This is the centre of a floor robot's side brush, the piece that holds the bristles and is changed when they wear out. Heights count from the floor, radii from the brush's axis.

The drive ends in a 4.9 mm square that reaches from height 12 down to 7, with a pilot hole for a 2.2 mm screw in its lower end. A felt ring, 14 mm outside and 7 inside, rests on the hub at height 12. Above the hub the chassis has a round recess, 33 mm across at height 10 and 25 at height 15.

Three bought nylon tufts, 2.4 x 1.4 mm at the root, must leave at radius 20 and height 4.6, sloping down by 11 degrees. They sweep to radius 80.

It turns at 140 rpm and can jam at 0.12 N m. The hub strikes thresholds, the bristles also catch on chair legs, and both work in grit and damp. Volume: 200,000 a year, plus spares.

The hub strikes thresholds and is tugged by bristles that catch on chair legs, so it should give rather than break. It is TPE, injection moulded straight over the tufts' roots, which saves a clamp or glue. The roots are straight and common TPE does not stick to nylon, so the grade must be one made to bond to it, or the tufts can pull out.

Three round arms, 4.2 mm thick, run out to radius 20 at the tufts' slope. Each encloses 8 mm of root, with about 0.7 mm of rubber left at its corners.

The body is 22 mm across and starts 2.6 mm above the floor, with its lower edge coned. A 5 mm square socket, 5 mm deep, takes the drive. At 0.12 N m its corners press with about 3 MPa, so the grade must be a hard one, and this needs a test.

The screw's head sits in a recess below, under a 2 mm web. An open ring groove round the socket keeps the rubber from being one thick lump.

The part in build123d (millimetres):

```python
"""Brush hub."""

import math
from build123d import *

LEFT, RIGHT = SIDES = 1, -1
DRAFT = 0.6  # degrees, on the socket's walls
SMALL_CLEAR = 2.5
BRUSH_R = 80
BRUSH_ARMS = 3
TUFT_TIP = 16
HUB_Z, HUB_R, HUB_ARM, TUFT_Z, TUFT_T, TUFT_TILT = 2.6, 11, 20, 4.6, 1.4, 11  # left free, the tufts would reach 7.5 below the floor


def outline(points, r=0):
    with BuildSketch() as sketch:
        with BuildLine():
            Polyline(*points, close=True)
        make_face()
        if r:
            fillet(sketch.vertices(), r)
    return sketch.sketch


def rect(x0, x1, y0, y1, r=0):
    return outline([(x0, y0), (x1, y0), (x1, y1), (x0, y1)], r)


def discs(d, *centres):
    with BuildSketch() as sketch:
        with Locations(*centres or [(0, 0)]):
            Circle(d / 2)
    return sketch.sketch


def prism(sketch, z0, z1, draft=DRAFT, on=Plane.XY):
    """A sketch extruded from z0 to z1 over a plane; it narrows toward z1 by the draft."""
    solids = []
    for face in sketch.faces():
        solid = extrude(face if face.normal_at().Z > 0 else -face, abs(z1 - z0), taper=draft, mode=Mode.PRIVATE).solid()
        solids.append(on.offset(z0).location * (solid if solid.center().Z * (z1 - z0) > 0 else solid.mirror(Plane.XY)))
    return Part(solids)


def pocket(sketch, z0, z1, draft=DRAFT, on=Plane.XY):
    add(prism(sketch, z0, z1, draft, on).solids(), mode=Mode.SUBTRACT)


def pierce(sketch, z0, z1, on=Plane.XY):
    pocket(sketch, z0, z1, 0, on)


def turned(profile, at=(0, 0), rounds=()):
    """A solid of revolution about an upright axis, from points (r, z); rounds: (point, radius)."""
    with BuildPart() as part:
        with BuildSketch(Plane.XZ) as section:
            add(outline(profile))
            for point, r in rounds:
                fillet(section.vertices().sort_by_distance(point)[0], r)
        revolve(axis=Axis.Z)
    return Pos(*at) * part.part


def along_x(x, side=LEFT):
    """A plane square to X; with side at LEFT, sketches on it are drawn in (y, z), and heights run toward +X."""
    return Plane((x, 0, 0), (0, 1, 0), (side, 0, 0))


def tuft_fan():
    """A fan of bristles that lies along +X from the brush's axis."""
    strands, root = 7, HUB_ARM - 8
    with BuildSketch() as fan:
        add(outline([(root, -1.2), (HUB_ARM + 1, -1.2), (BRUSH_R, -TUFT_TIP / 2), (BRUSH_R, TUFT_TIP / 2), (HUB_ARM + 1, 1.2), (root, 1.2)]) & discs(2 * BRUSH_R))
        for k in range(1, strands):
            y = TUFT_TIP * (k / strands - 0.5)
            add(outline([(BRUSH_R - 32, y * 0.52), (BRUSH_R + 1, y * 1.01 - 0.3), (BRUSH_R + 1, y * 1.01 + 0.3)]), mode=Mode.SUBTRACT)
    return fan.sketch


TUFT_SLOPE = Pos(HUB_ARM, 0, TUFT_Z) * Rot(0, TUFT_TILT, 0) * Pos(-HUB_ARM, 0, 0)
TUFT_PLACES = [Rot(0, 0, k * 360 / BRUSH_ARMS) for k in range(BRUSH_ARMS)]


def free_tuft():
    """Straight, as it is moulded into the hub."""
    return TUFT_SLOPE * prism(tuft_fan(), -TUFT_T / 2, TUFT_T / 2, 0)


HUB_WAIST = TUFT_Z + (HUB_ARM - HUB_R) * math.tan(math.radians(TUFT_TILT))

seat = HUB_Z + 4.4
with BuildPart() as hub:
    add(turned([(2.6, HUB_Z), (HUB_R - 2, HUB_Z), (HUB_R, HUB_WAIST), (HUB_R - 0.3, 11), (HUB_R - 2, 11), (HUB_R - 2.2, seat), (5.2, seat), (5, seat + 5), (0, seat + 5), (0, seat - 2), (2.5, seat - 2)]))
    add([place * TUFT_SLOPE * prism(discs(4.2), HUB_R - 2, HUB_ARM, 0, along_x(0)) for place in TUFT_PLACES])
    pocket(rect(-2.5, 2.5, -2.5, 2.5), seat + 5, seat)
    pierce(discs(SMALL_CLEAR), HUB_Z, seat)
    add([place * free_tuft() for place in TUFT_PLACES], mode=Mode.SUBTRACT)

result = hub.part
```
